Each end of a rolling cable loop in a robot's base is held by a plastic clamp. This bracket carries the clamp from a flat seat. Datum: the seat is z = 0, the clamp's back face is x = 0, and the clamp lies toward -x.

- Clamp: 36 mm deep, 50 long along y, and from z = 7 to 49. Its M4 inserts open in the back face at z = 11.5 and 44.5.
- The cable's centre lies at x = -18, z = 28.
- Seat: two M5 threads at x = -10, y = ±7, under the clamp.
- A wall stands at x = 7.5, and the clamp's screw heads must clear it too.
- The moving loop pulls with up to 50 N in any direction.
- Dry and dusty; two in each robot, 800 a year.

An angle of 3 mm DC01 sheet does the job with one bend. The foot lies under the clamp and the upright behind it.

The worst pull is across the sheet: 50 N at 28 mm gives 1,400 N mm. The strip is 26 mm wide, and 15 mm of it remain beside the foot's two screw holes. Their section modulus is 22.5 mm³, so the steel there sees 62 MPa, which is low for it.

The foot is 3 mm thick, which leaves 4 mm below the clamp. Button heads of M5 are 2.75 mm high and fit there, so the bracket is screwed down first and the clamp follows. Behind the upright, M4 button heads reach x = 5.2 and clear the wall by 2.3 mm.

The inside radius equals the thickness. The lower clamp hole begins only about 3 mm from the bend and would be pulled out of shape, so the holes are drilled after bending. Zinc plating protects the steel.

The part in CadQuery (millimetres):

```python
"""Loop bracket. The seat is z = 0, but x = 0 is the back of the upright, 3 mm behind the clamp's back face: each x here is 3 mm less than in the brief."""

import cadquery as cq

CLEAR = {3: 3.4, 4: 4.5, 5: 5.5, 6: 6.6, 8: 9, 12: 13, 16: 18}

LOOP_T = 3
LOOP_WIDE = 26
LOOP_FOOT = 20
LOOP_HIGH = 50
LOOP_SCREWS = [(-13, -7), (-13, 7)]
LOOP_CLAMP = (36, 50, 42)
LOOP_CABLE = (-LOOP_T - LOOP_CLAMP[0] / 2, 0, 28)
LOOP_CLAMP_TAPS = [(0, -16.5), (0, 16.5)]

LOOP_PATH = [
    (-LOOP_FOOT, 0),
    (0, 0),
    (0, LOOP_HIGH),
    (-LOOP_T, LOOP_HIGH),
    (-LOOP_T, LOOP_T),
    (-LOOP_FOOT, LOOP_T),
]

# A bent strip, whose inside radius is one thickness
bracket = (
    cq.Workplane("XZ")
    .workplane(offset=-LOOP_WIDE / 2)
    .polyline(LOOP_PATH)
    .close()
    .extrude(LOOP_WIDE)
    .edges(cq.selectors.NearestToPointSelector((-LOOP_T, 0, LOOP_T)))
    .fillet(LOOP_T)
    .edges(cq.selectors.NearestToPointSelector((0, 0, 0)))
    .fillet(2 * LOOP_T)
)

# Screw holes in the foot
bracket = (
    bracket.copyWorkplane(cq.Workplane("XY"))
    .pushPoints(LOOP_SCREWS)
    .circle(CLEAR[5] / 2)
    .cutBlind(LOOP_T)
)

# Clamp screw holes in the upright
bracket = (
    bracket.copyWorkplane(cq.Workplane("YZ", origin=(0, 0, LOOP_CABLE[2])))
    .pushPoints(LOOP_CLAMP_TAPS)
    .circle(CLEAR[4] / 2)
    .cutBlind(-LOOP_T)
)

result = bracket
```
